Each side of a prosthetic knee has a soft plastic cap over the end of its axle. This part closes the round opening in the cap, through which the battery is reached.

Depths are from the cap's outer face:
- Opening 21 mm wide down to a ledge at 1.6 mm; inside the ledge it is 19 mm wide.
- Its wall has a groove 0.17 mm deep and 0.8 mm wide, centred at 0.9 mm.
- On one side of the knee, a foam pad behind the battery reaches, when free, to 1.0 mm. The part must press it lightly.
- It must lie flush, keep out splashes and dirt, and stay in when knocked by clothing.
- It is pried out at a notch beside the opening and pushed back by hand, many times.
- 16,000 a year.

Hand removal and a splash seal both call for a part that gives, so the lid is one TPU moulding that snaps in without a separate seal.

It is a 21 mm disc, 1.6 mm high at the rim, which sits on the ledge with its face flush. A ring round the edge stands out 0.25 mm at 0.9 mm below the face. The cap's groove is 0.17 mm deep, so the ring both locks and stays squeezed by 0.08 mm all round.

The middle is 1.3 mm thick. It pushes the foam back 0.3 mm, enough to keep the battery from rattling without driving the lid out. The upper edge has a 0.3 mm chamfer, and the rim narrows below the ring to lead it in. The two-plate mould parts on the ring, the widest line, so neither half has an undercut.

The part in CadQuery (millimetres):

```python
"""Cap lid."""

import cadquery as cq

CAP_WALL = 1.2
CAP_LID_D = 21
CAP_LID_H = 1.6
LID_RING = 0.25
LID_RING_Z = 0.9

d = CAP_LID_D
high = CAP_LID_H
skin = CAP_WALL + 0.1

r = d / 2
lid = (
    cq.Workplane("XZ")
    .polyline([
        (0, -0.2),
        (0.6, -0.2),
        (0.9, 0),
        (r - 0.3, 0),
        (r, -0.3),
        (r, 0.4 - LID_RING_Z),
        (r + LID_RING, -LID_RING_Z),
        (r, -0.4 - LID_RING_Z),
        (r - 0.2, -high),
        (r - 1.2, -high),
        (r - 1.4, -skin),
        (0, -skin),
    ])
    .close()
    .revolve(360, (0, 0, 0), (0, 1, 0))
)

result = lid
```
